- Stiffens the 10 mm steel deck of a 5 t factory cart, near one end, where a panel of 514 x 1,100 mm would otherwise have no support inside its edges.
- Runs lengthwise, 185 mm from the deck's centreline; one on each side.
- Ends: a 120 mm deep cross beam and a 210 mm deep end plate. Their facing sides are 514 mm apart, and both reach the deck's underside.
- Below: a sloping web plate beside the cross beam leaves 120 mm under the deck.
- Worst load: one of four feet under a 6.5 t machine, 16 kN at mid-span.
- Indoors, painted with the frame. 200 a year.

The rib is a short beam between two welded ends, so a plain flat bar on edge does the job. It is sawn from S235, which welds to the frame without special care and needs no machining.

It is 514 mm long to fill the gap, 8 mm thick and 100 mm high. Taken as simply supported, with no help from the deck, it carries 16,000 x 514/4 = 2.06 kN m. Its section modulus is 8 x 100²/6 = 13,300 mm³, so the stress is 154 MPa against a yield of 235. An 80 mm bar would reach 241 MPa and yield. At 100 mm the rib still clears the sloping web by 20 mm.

Both ends are cut square, and there are no holes, so either end and either edge can go up.

The model, in OpenSCAD:

```openscad
// Rear deck rib, drawn standing on one end: its length runs up Z from the origin,
// its 100 mm height lies along Y and its thickness along X.

$fn = 96;

DECK_L = 3000;
OVERHANG = 8;
FRAME_X = DECK_L / 2 - OVERHANG;
EDGE = [80, 120, 8];
RIB_T = 8;
RIB_H = 100;
MAIN_X = FRAME_X - EDGE[0] - RIB_T;
CROSS = [120, 120, 8];
CROSS_HALF = CROSS[0] / 2;
DRIVE_X = 830;

w = RIB_T;
t = RIB_H;
length = MAIN_X - DRIVE_X - CROSS_HALF;

translate([-w / 2, -t / 2, 0])
    cube([w, t, length]);
```
